In a lathe's tool post, a motor-driven disc first lifts a toothed ring by 4 mm and then has to carry ring and tool block round, and this part, one in each of 300 lathes a year, makes that connection and releases it when the motor reverses. It slides in a 10 mm hole through the ring, 30 mm from the axis, under a spring of 14 mm outside diameter that presses with 170 to 220 N, and rides on the oiled disc until a notch comes under it. Above the disc's face the 24 mm thick ring stands at 10 mm, or 14 mm when lifted; the notch is 5 mm deep, to be entered by 4 mm, with an upright wall that drives with up to 1,170 N (35 N m) and a 40 degree ramp that must turn the block back against 5 N m before it pushes the part out.

A headed pin can ride, drop, drive and be pushed out again without any further mechanism.

The shank is 42 mm long under the head: 38 mm from the disc to the top of the lifted ring, and 4 mm into the notch. The head then rests on the ring, and the tip stays 1 mm off the notch's floor. At 14 mm across, the head also seats the spring.

The tip narrows to 7 mm in a cone that matches the 40 degree ramp. The cone is only 1.2 mm high, so 2.8 mm of full shank meets the driving wall. On the ramp the spring alone gives 170 N x tan 40° x 0.03 m = 4.3 N m. Friction should raise this to about 10, which is still to be tested.

The wall pushes 15.4 mm below the ring: 1,170 x 15.4 / 97 mm³ = 186 N/mm². Hardened 42CrMo4 carries that and resists wear. The shank is ground to 9.96 mm to slide freely.

The model, in FreeCAD:

```python
"""Clutch pin. Rides on the clutch disc with 0.8 N m of drag, and drops into its notch at the top of the lift. The notch's wall drives the block round by it; reversed, the ramp takes the block back
with an estimated 10 N m, still to be tested, and pushes the pin out once a pawl has stopped the block. The origin is under the head, 42 mm above the tip, and z points up; LOCK_Z and DISC_Z are heights over the tool post's foot"""

import FreeCAD as App
import Part
from FreeCAD import Vector
from math import radians, tan

UP = Vector(0, 0, 1)
PLAY = 0.04  # oil film on sliding faces
LOCK_Z = (60, 84)
LOCK_LIFT = 4
DISC_Z = (40, 50)
CLUTCH_D, CLUTCH_TIP, CLUTCH_DROP, CLUTCH_HEAD = 10, 7, 4, 3
CLUTCH_RAMP = radians(40)  # of the pin's cone and the notch's ramp
CLUTCH_COIL = (14, 2.2)


def revolved(profile):
    """A profile of (place along the axis, diameter), revolved about the z axis."""
    points = [Vector(d / 2, 0, z) for z, d in profile]
    face = Part.Face(Part.makePolygon(points + points[:1]))
    return face.revolve(Vector(0, 0, 0), UP, 360)


CLUTCH_RISE = CLUTCH_DROP + LOCK_LIFT  # locked, its head stands so far over the lock ring
CLUTCH_POINT = DISC_Z[1] - CLUTCH_RISE - LOCK_Z[1]  # under its head

shank, head = CLUTCH_D - PLAY, CLUTCH_COIL[0]
ease = 0.5  # chamfer of the head's corners
result = revolved([
    (CLUTCH_POINT, 0),
    (CLUTCH_POINT, CLUTCH_TIP),
    (CLUTCH_POINT + (shank - CLUTCH_TIP) / 2 * tan(CLUTCH_RAMP), shank),
    (0, shank),
    (0, head - 2 * ease),
    (ease, head),
    (CLUTCH_HEAD - ease, head),
    (CLUTCH_HEAD, head - 2 * ease),
    (CLUTCH_HEAD, 0),
])
Part.show(result)
```
